Driven directly by the motor of a micro servo, this gear turns at up to 7,530 rpm in grease on a fixed 0.8 mm pin and must give two reductions, 48:9 and 51:12. Its lower face, the datum, runs on a 1.8 mm pad 0.15 mm above the deck, in a pocket of 3.1 mm radius; the motor's 9-tooth, module 0.12 pinion (tip 1.41 mm) is 3.42 mm from the pin and reaches from -0.25 to 1.15, and on the opposite side, 3.78 mm away, a 51-tooth, module 0.12 wheel (tip 6.2 mm) lies from 0.70 to 1.40 and takes about 5 N at stall. That wheel's shaft is 1.45 mm thick beside this gear, with a 2.4 mm collar 0.25 mm below the datum, and the next gear on the pin rests on this one at 1.65; we need 1,500 a year.

Speed is high here and force low, so the wheel can be thin: 48 teeth of module 0.12, 5.88 mm across and 0.45 mm thick. It passes over the neighbouring shaft's collar and clears the shaft itself by 0.115 mm, and it leaves 0.25 mm below the wheel it drives. Its teeth are thinned for 0.04 mm of backlash, because play this early in the train hardly shows at the output.

The 12-tooth pinion on top is 1.2 mm long and brings the part to 1.65 mm, where its end face carries the next gear.

A bore of 0.82 mm runs freely on the pin and leaves a 0.23 mm rim under the pinion's teeth. That is thin even for 5 N, so the steel is 16MnCr5, case-hardened. I have both sets of teeth metal injection moulded in one piece, the bore reamed, and the two end faces ground to length, since both run against neighbours.

The model, in FreeCAD:

```python
"""First gear."""

import math
import FreeCAD as App
import Part
from FreeCAD import Vector


class Mesh:
    def __init__(self, module, pinion, wheel, centres, pinion_shift, pinion_d, wheel_d, face, backlash):
        self.module = module
        self.pinion = pinion
        self.wheel = wheel
        self.centres = centres
        self.pinion_shift = pinion_shift
        self.pinion_d = pinion_d
        self.wheel_d = wheel_d
        self.face = face
        self.backlash = backlash


MOTOR_CENTRES, PIN_Y = 3.42, 3.78
MESHES = [
    Mesh(0.12, 9, 48, MOTOR_CENTRES, 0.45, 1.41, 5.88, 0.45, 0.04),
    Mesh(0.12, 12, 51, PIN_Y, 0.55, 1.81, 6.2, 0.7, 0.035),
    Mesh(0.15, 13, 37, PIN_Y, 0.6, 2.42, 5.7, 1.15, 0.025),
    Mesh(0.2, 9, 28, PIN_Y, 0.55, 2.38, 5.94, 2.3, 0.015),
]
PRESSURE_ANGLE, TIP_CLEARANCE, PINION_ROUND, WHEEL_ROUND = 20, 0.04, 0.3, 0.55  # the height of the roots' rounds is in modules
FACES = [mesh.face for mesh in MESHES]
WHEEL_GAP, END_PLAY = 0.25, 0.1  # with every gear at the end of its float, the wheels stay 0.1 apart
DECK_Z = 13.7
PAD_H = 0.15
WHEEL_Z = [DECK_Z + PAD_H + sum(FACES[:k]) + k * WHEEL_GAP for k in range(4)]
GEAR_H = [WHEEL_Z[2] - WHEEL_Z[0], WHEEL_Z[3] - WHEEL_Z[1] - END_PLAY / 2, WHEEL_Z[3] + FACES[3] + END_PLAY / 2 - WHEEL_Z[2]]
GEAR_BORES, BORE_BREAK = [0.82, 1.22, 0.81], 0.05


def polar(radius, degrees):
    return Vector(radius * math.cos(math.radians(degrees)), radius * math.sin(math.radians(degrees)), 0)


def involute(angle):
    return math.tan(angle) - angle


def gear_outline(module, teeth, shift, tip, root, root_round, first_tooth, backlash=0.0):
    """Involute spur teeth between two radii, with round roots; the first tooth points to the angle given."""
    alpha = math.radians(PRESSURE_ANGLE)
    base = module * teeth / 2 * math.cos(alpha)
    half = lambda r: math.degrees((math.pi / 2 + 2 * shift * math.tan(alpha) - backlash / module) / teeth + involute(alpha) - involute(math.acos(min(1, base / r))))
    foot = root + root_round * module
    start = max(base, foot)
    flank = [start + (tip - start) * (k / 4) ** 1.5 for k in range(5)]
    sides = []
    for way in (-1, 1):
        curve = Part.BSplineCurve()
        curve.interpolate([polar(r, way * half(r)) for r in flank])
        side = [curve.toShape()]
        if foot < base:
            side = [Part.LineSegment(polar(foot, way * half(base)), polar(base, way * half(base))).toShape()] + side
        sides += [side]
    tip_arc = Part.Arc(polar(tip, -half(tip)), Vector(tip, 0, 0), polar(tip, half(tip))).toShape()
    root_arc = Part.Arc(polar(foot, half(foot)), polar(root, 180 / teeth), polar(foot, 360 / teeth - half(foot))).toShape()
    # up one flank, over the tip, down the other flank and through the root
    tooth = sides[0] + [tip_arc] + sides[1][::-1] + [root_arc]
    edges = [edge.rotated(Vector(0, 0, 0), Vector(0, 0, 1), first_tooth + k * 360 / teeth) for k in range(teeth) for edge in tooth]
    return Part.Face(Part.Wire(edges))


MESH_WAYS = [270, 270, 90, 270]


def pinion_outline(stage):
    mesh = MESHES[stage]
    root = mesh.centres - mesh.wheel_d / 2 - TIP_CLEARANCE
    return gear_outline(mesh.module, mesh.pinion, mesh.pinion_shift, mesh.pinion_d / 2, root, PINION_ROUND, MESH_WAYS[stage])


def wheel_outline(stage):
    """The wheel takes the backlash, and the shift that the centres leave to it."""
    mesh, alpha = MESHES[stage], math.radians(PRESSURE_ANGLE)
    teeth = mesh.pinion + mesh.wheel
    working = math.acos(mesh.module * teeth / 2 * math.cos(alpha) / mesh.centres)
    shift = (involute(working) - involute(alpha)) * teeth / 2 / math.tan(alpha) - mesh.pinion_shift
    root = mesh.centres - mesh.pinion_d / 2 - TIP_CLEARANCE
    return gear_outline(mesh.module, mesh.wheel, shift, mesh.wheel_d / 2, root, WHEEL_ROUND, MESH_WAYS[stage] + 180 + 180 / mesh.wheel, mesh.backlash)


stage = 0

wheel = wheel_outline(stage).extrude(Vector(0, 0, FACES[stage]))
pinion = pinion_outline(stage + 1).extrude(Vector(0, 0, GEAR_H[stage]))
gear = wheel.fuse(pinion).removeSplitter()
gear = gear.cut(Part.makeCylinder(GEAR_BORES[stage] / 2, GEAR_H[stage] + 2, Vector(0, 0, -1)))

# the bore's edge in the bottom face is the only one centred on the origin
mouth = [e for e in gear.Edges if e.CenterOfMass.Length < 1e-4]
gear = gear.makeChamfer(BORE_BREAK, mouth)

result = gear
Part.show(result)
```
